Twenty-two magnets of a drone's outrunner motor are bonded inside this ring, which carries their flux from pole to pole and turns with them at up to 6400 rpm. Heights are from the motor's foot: the magnets form a ring of 44.56 mm outside and 41.6 inside, from 9 to 23. The bell above has a 44.56 mm spigot from 26 to 28, under a flange 47 mm across.

Below, the fixed base is 46 mm wide and ends at 5.5. The magnets must come to the right height without a gauge. It is open to rain, and 1600 are made a year.

The flux needs a magnetic path, which rules out aluminium despite its low weight. Mild steel S235 does the job, turns easily and is cheap; paint keeps the rain off it. The bore above the ledge is masked, since a coat there would fill the gap for the adhesive. The strip left bare between magnets and spigot, from 23 to 26, is painted by brush once both are bonded.

The bore is 44.6 mm, which leaves 0.02 mm all round for the adhesive on magnets and spigot, so one straight bore centres both. The outside follows the bell's flange at 47 mm, giving a 1.2 mm wall.

At height 9 the bore steps in by 0.5 mm. The magnets are pushed down onto this ledge and so find their height. The ring ends at 6.5, which keeps 1 mm of air over the fixed base. It weighs 3.88 cm³ x 7.85 = 30.5 g.

CAD program (build123d, mm):

```python
"""Flux ring."""

from build123d import *

STATOR_D = 41
STATOR_Z = 9
AIR_GAP = 0.3
MAGNET_T = 1.5
CAN_D, CAN_Z, CAN_TOP, CAN_LEDGE = 47, 6.5, 28, 0.5
CAN_BORE = STATOR_D + 2 * (AIR_GAP + MAGNET_T)


def half_section(points):
    """The face that a round piece is revolved from: (radius, z) corners."""
    with BuildSketch(Plane.XZ) as sketch:
        Polygon(*points, align=None)
    return sketch.sketch


CAN_INSIDE = [(CAN_BORE / 2 + 0.3, CAN_TOP), (CAN_BORE / 2, CAN_TOP - 0.3), (CAN_BORE / 2, STATOR_Z), (CAN_BORE / 2 - CAN_LEDGE, STATOR_Z), (CAN_BORE / 2 - CAN_LEDGE, CAN_Z)]

with BuildPart() as can:
    revolve(half_section([(CAN_D / 2, CAN_Z), (CAN_D / 2, CAN_TOP), *CAN_INSIDE]), Axis.Z)

result = can.part
```
